Job: close the top and back of a cover over a moving lever, so that nobody reaches in. x counts from the column's axis to the rear, z up from the floor plate of the head.

The cover's two side sheets are 1.2 mm thick, with their inner faces 277.6 mm apart. Their edge runs from x −99.6, z 603 to x 405, z 603, then down to x 510, z 429, and straight down to z 0. The front stays open between the sides' folded flanges. The lever's eye rises to z 540 at about x 294.

It carries nothing but a hand or a knock. The cover lifts off in one piece for service, and it sits high on a machine with a mass limit. Indoor use, painted. 120 a year.

A light cover that one person lifts off calls for thin sheet. I use 1.2 mm S235, the same as the sides, so the edges weld evenly. The piece weighs about 3 kg.

Top, slope and back are one strip with two bends, of 59° and 31°. Three separate panels would need two more welds, each 278 mm long, just where the paint shows. The blank is laser-cut, and the inside bend radius equals the sheet's thickness.

The strip is 277.6 mm wide and lies between the side sheets, with its outer face flush with their edges. The weld then runs along an outside corner, where it is easy to reach and dress.

The flat top's underside is at z 601.8, which leaves 62 mm above the lever's eye. There are no holes: the sides carry the cover's fixings.

The model, in build123d:

```python
"""Hood roof, drawn upside down: z counts down from the outer face of its flat top, which lies 603 above the head's floor plate."""

from build123d import *

HEAD_Z, HEAD_PLATE_T, HEAD_FRONT, HEAD_W = 2162, 15, -102, 280
HEAD_FLOOR = HEAD_Z + HEAD_PLATE_T
HOOD_T, HOOD_TOP, HOOD_CORNER, HOOD_REAR, HOOD_SHOULDER = 1.2, 2780, 405, 510, 2606
Z = Vector(0, 0, 1)


def outline(points, plane=Plane.XY):
    """A closed outline; a third number rounds that corner."""
    with BuildSketch() as flat:
        with BuildLine():
            Polyline(*[p[:2] for p in points], close=True)
        make_face()
        for x, y, r in (p for p in points if len(p) == 3):
            fillet(flat.vertices().sort_by_distance((x, y, 0))[0], r)
    return plane * flat.sketch


def bent_strip(path, t, r, plane):
    """The section of bent sheet: path is one face, the metal lies to its left, and r is the inside radius."""
    path = [Vector(p) for p in path]
    ways = [(b - a).normalized() for a, b in zip(path, path[1:])]
    near, far = [], []
    for p, u, v in zip(path, ways[:1] + ways, ways + ways[-1:]):
        q, turn = p + Z.cross(u + v) * (t / (1 + u.dot(v))), u.cross(v).Z
        radii = ((), ()) if abs(turn) < 1e-6 else ((r + t,), (r,)) if turn > 0 else ((r,), (r + t,))
        near.append((p.X, p.Y, *radii[0]))
        far.append((q.X, q.Y, *radii[1]))
    return outline(near + far[::-1], plane)


path = [(HEAD_FRONT + 2 * HOOD_T, 0), (HOOD_CORNER, 0), (HOOD_REAR, HOOD_TOP - HOOD_SHOULDER), (HOOD_REAR, HOOD_TOP - HEAD_FLOOR)]
with BuildPart() as roof:
    extrude(bent_strip(path, HOOD_T, HOOD_T, Plane.XZ), HEAD_W / 2 - HOOD_T, both=True)

result = roof.part
```
